A child's thumb reverses a toy drill with this knob, which moves a small slide switch inside the housing. Sizes are from the switch's centre: along the drill, across it, and up.

- Switch lever: 2 × 2 mm, its top 5.4 mm up; it travels 2 mm each way from a middle off position.
- Switch body: its top 2.1 mm up; the knob passes over it.
- Housing wall: from 3.9 to 6.2 mm up, with a flat track outside.
- The wall's slot is 9.6 mm long and 4.2 mm across. The housing splits along the middle of the slot, so the knob can be laid in before closing.
- The slot must stay covered at both ends of travel.
- The knob must not lift out, and must give grip to a small thumb.
- 60,000 a year.

The wall has to run between two parts of the knob, so its section is an I: a foot inside, a neck through the slot and a cap outside. The foot is 7 mm across against a 4.2 mm slot and can't lift out. Foot and cap leave 2.95 mm for a 2.3 mm wall, so the knob slides freely.

The cap's length follows from the travel. With the knob 2 mm to one side, a 14 mm cap still reaches 5 mm the other way and covers the slot's 4.8 mm end. Three ribs, 0.7 mm high, give the thumb its grip.

The lever pushes into a 1.96 mm square pocket, a light press fit, so the switch has no lost motion.

Foot and cap both overhang the neck, so the ABS moulding parts along the knob's middle plane. One side core from below forms the pocket.

The model, in CadQuery:

```python
"""Slider. Y is up. The housing's wall runs between its foot and its cap."""

import cadquery as cq

CORE_DRAFT = 0.6  # degrees, on the outer faces; the pocket has none
GAP = 0.2  # between the lever's top and the pocket's end
SNUG = 0.02
DEEP = 80  # the pocket's core reaches well below the knob
LEVER_TOP = 5.4
SLIDER_SIZE, SLIDER_NECK = (14, 7), (4.8, 3.8)
SLIDER_STEPS = (2.3, 3.45, 6.4, 8.2)  # above the switch's middle: the foot's two faces, and the cap's


def prism(points, depth):
    """The outline at the middle plane, drawn to the depth; it narrows by the draft."""
    return cq.Workplane("XY").polyline(points).close().extrude(depth, taper=CORE_DRAFT)


def oblong(x0, x1, y0, y1):
    return [(x0, y0), (x1, y0), (x1, y1), (x0, y1)]


def slider_core():
    """The pocket for the switch's lever."""
    side = 2 - 2 * SNUG
    return cq.Workplane("XZ", origin=(0, LEVER_TOP + GAP, 0)).rect(side, side).extrude(DEEP)


(long, wide), (neck, neck_wide), (foot, under_wall, over_wall, top) = SLIDER_SIZE, SLIDER_NECK, SLIDER_STEPS
cap = [
    (-long / 2, over_wall),
    (long / 2, over_wall),
    (long / 2, top - 0.4),
    (long / 2 - 1, top),
    (1 - long / 2, top),
    (-long / 2, top - 0.4),
]

slider = prism(cap, wide / 2)
for x in (3.5, 0, -3.5):
    # each rib's flanks run on down into the cap
    rib = [(x - 1.3, top - 0.7), (x + 1.3, top - 0.7), (x + 0.5, top + 0.7), (x - 0.5, top + 0.7)]
    slider = slider.union(prism(rib, wide / 2))

slider = (
    slider
    .union(prism(oblong(-neck / 2, neck / 2, foot, under_wall), wide / 2))
    .union(prism(oblong(-neck / 2, neck / 2, foot, top - 1), neck_wide / 2))
    .mirror("XY", union=True)
    .cut(slider_core())
    .clean()
)

result = slider
```
